Someone standing in a gait trainer needs a table in front of them, and they and their therapist must still see the feet below it. Positions are ahead of the hip axis and from the machine's middle.

- A steel shelf, 250 mm wide and reaching 272 mm ahead, supports it from below. Four M6 screws go down into the shelf 252 mm ahead, at 35 and 105 mm each side, their heads on an aluminium strip of 360 × 25 mm that lies on the table.
- The frame's front is 228 mm ahead. At the table's height, hand levers swing past 258 mm each side.
- It holds a tablet stand 290 mm wide and 163 mm deep, with an 80 mm square counter beside it and small things in front.
- The counter's lead comes up 188 mm to the right, 360 mm ahead, in a grommet for an 8 mm hole.
- 100 N of leaning on the front edge.
- Wiped with alcohol-free cleaner. 150 a year.

Clear acrylic keeps the feet in view, and the laser leaves its edges clear and smooth as cut. The sheet is 466 × 318 mm, enough for the stand with the counter beside it, and it stays 25 mm inside the levers' path on each side.

Thickness follows from leaning. The sheet overhangs the shelf by 278 mm, so 100 N makes 27.8 N m. At 8 mm, and counting only the shelf's width, the section is 250 × 8² / 6 = 2,670 mm³, which gives 10.4 MPa. With a modulus of 3,200 MPa, the front edge on that width sinks 100 × 278³ / (3 × 3,200 × 10,667) = 21 mm. It would still be 11 mm if the whole sheet bent evenly. I accept that for a hand's weight.

The screw holes are 8 mm for M6, so the acrylic can grow and shrink without pressing on the screws, and their centres lie 20 mm from the rear edge. The lead's hole is also 8 mm. Corners are rounded to 6 mm.

The model, in build123d:

```python
"""Tray."""

from build123d import *

TRAY_T = 8
TRAY_W = 466
TRAY_FRONT = -550
TRAY_REAR = -232
TRAY_R = 6
TRAY_SCREWS = [(x, -252) for x in (-105, -35, 35, 105)]
LEAD_HOLE = (-188, -360)
LEAD_HOLE_D = 8


def pierce(d, *centres):
    with Locations(*centres):
        Hole(d / 2)


with BuildPart() as tray:
    with BuildSketch():
        with Locations((0, (TRAY_FRONT + TRAY_REAR) / 2)):
            RectangleRounded(TRAY_W, TRAY_REAR - TRAY_FRONT, TRAY_R)
    extrude(amount=TRAY_T)
    pierce(8, *TRAY_SCREWS)
    pierce(LEAD_HOLE_D, LEAD_HOLE)

result = tray.part
```
